One blade of a two-bladed drone propeller that turns counter-clockwise seen from above. Two blades together must lift 8 N at 9,000 rpm with 0.14 N m from the motor, and spend most of their life lifting 2.2 N in a hover, where power matters most.

The blade swings freely on a 4.2 mm post, 10 mm from the rotor's axis, in a gap 2.6 mm high between hub and cap. Hub and cap reach 14.5 mm from the axis. An 8 mm round core at the axis limits the swing, which should be at least 120° each way for packing. The next rotor's axis is 222.7 mm away with an equally large propeller on it, so stay inside a radius of 111 mm. Outdoor air, -10 to 40 °C. We need 200,000 a year.

A hover costs least power with the largest disc, so the tip goes out to 110 mm, just inside the limit. The blade is moulded in PA6-GF30, for stiffness at little mass.

From 52 mm outward the angle falls from 22.5° to 13°, 4° more than an even pitch of 109 mm would give. At 80 mm radius that makes a pitch of about 147 mm. At 150 turns a second that is 22 m/s, against about 9 m/s of air drawn through at full thrust, so the blade still meets the air at a lifting angle. Further in, the angle is held at 23° or less. The chord is widest, 31 mm, at 38 mm radius, and the tip is raked back. The tail edge stays within 20 mm of the pin's line: folded with its arm and swung 22° outward, a rear blade then clears the belly by about 2 mm.

Full thrust sets the chord and the angle. With 25 mm at its widest and an even pitch of 109 mm, a blade would be pitched 12° at 80 mm radius, where the air comes down at 7°; the 5° left, with the camber, give a lift coefficient of about 0.9, where 8 N at 9,000 rpm asks for 1.3. Two such blades lift only about 6 N, a quarter too little. This blade is pitched 16° there, and the 9° left are good for about 1.2, close to the stall, while its wider chord asks for only 1.1. That reaches 8 N, with little to spare. Driving the air down takes about 0.09 N m and the blades' drag about 0.03, together 0.12. Before the mould is cut, a thrust stand has to show 8 N within the motor's 0.14 N m.

Thickness falls from 2.3 to 0.95 mm. The tail is 0.83 mm thick, so that the mould fills; a sharper one would drag less.

The root is 2.4 mm thick with a 4.4 mm hole, and its corners meet the hub's core after about 130° of swing. The neck just outside the hub is weakest: bending and pull together make about 62 MPa at full thrust, which a spin test has to prove.

The model, in FreeCAD:

```python
"""Propeller blade CCW."""

import math
import FreeCAD as App
import Part
from FreeCAD import Vector

BLADE_PIN = 10
BLADE_ROOT_T = 2.4
BLADE_EDGE = 0.83
BLADE_ROWS = [(15.6, 3.1, -3.1, 2.3, 0, 0), (21, 4.6, -6, 2.2, 16, -0.1), (29, 6.8, -13, 2, 23, -0.2), (38, 11.7, -19.5, 1.8, 23, 0), (52, 10.9, -16.6, 1.6, 22.5, 0.4), (68, 9.2, -12.8, 1.4, 18.3, 0.8), (84, 7.2, -9.3, 1.2, 15.7, 1.2), (98, 4.8, -7.2, 1.1, 14, 1.6), (105, 1.8, -6.4, 1, 13.4, 1.8), (109.8, -2.6, -6.1, 0.95, 13, 2)]
SIDES = (1, -1)


def tan(degrees):
    return math.tan(math.radians(degrees))


def polar(radius, degrees):
    return radius * math.cos(math.radians(degrees)), radius * math.sin(math.radians(degrees))


def spline(points):
    curve = Part.BSplineCurve()
    curve.interpolate(Points=points, Parameters=[float(k) for k in range(len(points))])
    return curve.toShape()


def upright_edges(shape, x):
    """The edges along z at this x, in a shape centred on z = 0."""
    return [e for e in shape.Edges if abs(e.CenterOfMass.x - x) < 1e-5 and abs(e.CenterOfMass.z) < 1e-5]


def blade_sections():
    """Cambered aerofoils with a round nose, toward +y, and a land at the tail."""
    wires = []
    for radius, lead, trail, t, pitch, rise in BLADE_ROWS:
        land = min(t - 0.05, BLADE_EDGE / math.cos(math.radians(pitch + 7))) if pitch else t - 0.4
        front = lead - land / 2

        def spot(share, side):
            y = front + (trail - front) * share
            full = land + (t - land) * math.sin(math.pi * share ** 0.6)
            camber = (0.035 * (lead - trail) if pitch else 0) * math.sin(math.pi * share)
            return Vector(radius - BLADE_PIN, y, rise + y * tan(pitch) + camber + side * full / 2)

        upper, lower = [[spot(k / 6, side) for k in range(7)] for side in SIDES]
        nose = [spot(0, 0) + Vector(0, *polar(land / 2, max(pitch - 6, 0) + a)) for a in (-80, 0, 80)]
        lower[0], upper[0] = nose[0], nose[2]
        wires.append(Part.Wire([
            spline(upper),
            Part.LineSegment(upper[-1], lower[-1]).toShape(),
            spline(lower[::-1]),
            Part.Arc(*nose).toShape(),
        ]))
    return wires


def make_blade_ccw():
    """About its pin; 8.7 x 5.8 inch with a raked tip."""
    corners = [(-4.2, -4.2), (3, -4.2), (5.9, -3.2), (5.9, 3.2), (3, 4.2), (-4.2, 4.2)]
    points = [Vector(x, y, -BLADE_ROOT_T / 2) for x, y in corners]
    root = Part.Face(Part.makePolygon(points + points[:1])).extrude(Vector(0, 0, BLADE_ROOT_T))
    root = root.makeFillet(4.1, upright_edges(root, -4.2))
    root = root.makeFillet(4, upright_edges(root, 3))
    blade = root.fuse(Part.makeLoft(blade_sections(), True, False, False, 8)).removeSplitter()
    return blade.cut(Part.makeCylinder(2.2, 10, Vector(0, 0, -5)))


result = make_blade_ccw()
Part.show(result)
```
